The driver of a walk-behind base sounds the horn with a thumb or palm, without looking, so the key should be large. It moves a small switch on a circuit board under the head's cover. Heights are from the board's top face: the switch's stem, 5 x 10 mm, ends at 10.4 mm and travels 1.5 mm down. The cover is 3 mm thick, its outside about 12.7 mm up at the stem, and it slopes down some 4 degrees toward the driver. Its opening is 36.6 x 50.6 mm, centred on the stem. The key must not fall out when the head is turned over. It is used indoors, and 30 are made a year.

To be found blind, the key fills the whole opening: 36 x 50 mm, with 0.3 mm of play all round. Its top slopes 4 degrees with the cover and stands about 2 mm proud at the middle, so it is still slightly raised when pressed 1.5 mm. The upper edges are rounded 1.2 mm.

Underneath, a pocket of 4.92 x 9.92 mm, 3 mm deep, grips the stem by a light press fit. That alone could let go, so two ears, 20 mm wide, reach 2.2 mm under the cover at the front and rear edges. The key goes on the stem before the cover closes over it.

On its stem alone, the key would sound the horn surely only when pressed near its middle. The switch guides its stem over some 3 mm, so at a friction of 0.2 a push more than 3 / (2 x 0.2) = 7.5 mm off centre could tilt and jam it, and the key reaches out 18 and 25 mm. So two stabiliser wires keep it level, as under a keyboard's wide keys. Each is a U of 1.2 mm spring steel that turns in clips on the board, with its ends hooked into two eyes under the key, so both ends go down together. One is 30 mm long and lies along the key's long side; the other lies along the short side and is 20 mm long, to clear the first and the switch. Their arms are 5 mm long, and the ends are turned in by 4.5 mm.

The eyes are 1.5 mm high, which leaves the wires 0.3 mm of play, or 0.5 mm if the print is 0.2 mm off. Over the 15 mm between the closer two, the key can then lean by 1.9 degrees at most; the stem's own play, some 0.2 mm over 3 mm, allows 3.8. The eyes end 2.4 mm above the board, and 0.9 mm when the key is pressed. They are open to the outside, so each wire is pushed in from its side once the key is on the stem, and its clips then keep it there.

I ask the board's designer for these clips: two for each wire, just inside its arms, open to the outside and at most 4.4 mm high, level with the floors of the eyes' slots, so that the wire's ends slide in over them. They hold the wires' axes 3 mm above the board, one at x = -13.5 from y = -15 to 15, the other at y = 16.5 from x = -3.5 to 16.5.

I print it in PA12 powder. Thirty a year do not justify a mould, the ears need no supports, and nylon is tough enough for the thin pocket fit. It is smoothed and dyed after printing. Printed pockets scatter by some 0.2 mm, more than the fit's 0.08 mm, so each is then tried on a stem and scraped out if tight; a loose one is still kept in by the ears.

The part in CadQuery (millimetres):

```python
"""Horn key. The board's top face is at z = 13.6, the stem's axis at x = y = 0, and +x points to the driver."""

from math import radians, tan
import cadquery as cq

HORN_SIZE = (36, 50)
UP = (True, True, False)
EYES = [(-8, -12.5, 0), (-8, 12.5, 0), (-1, 11, -90), (14, 11, -90)]  # x, y and turn: two for each stabiliser wire

half = HORN_SIZE[0] / 2
rise = half * tan(radians(4))

key = (
    cq.Workplane("XZ")
    .polyline([(-half, 21), (half, 21), (half, 28.5 - rise), (-half, 28.5 + rise)])
    .close()
    .extrude(HORN_SIZE[1] / 2, both=True)
    .edges("|Z")
    .fillet(2)
    .faces(">Z")
    .edges()
    .fillet(1.2)
)

ears = (
    cq.Workplane("XY", origin=(0, 0, 19.7))
    .pushPoints([(s * (HORN_SIZE[0] / 2 - 2.5), 0) for s in (-1, 1)])
    .box(10, 20, 1.4, centered=UP)
)
key = key.union(ears)  # ears keep it under the cover

eye = (
    cq.Workplane("XY")
    .box(6, 3, 5.1, centered=UP)
    .cut(cq.Workplane("XY", origin=(-1.5, 0, 2)).box(4, 4, 1.5, centered=UP))  # open to the outside, where the 1.2 mm wire comes in
)
for x, y, turn in EYES:
    key = key.union(eye.rotate((0, 0, 0), (0, 0, 1), turn).translate((x, y, 16)))

key = key.cut(cq.Workplane("XY", origin=(0, 0, 21)).box(4.92, 9.92, 3, centered=UP))  # grips the key switch's stem

result = key
```
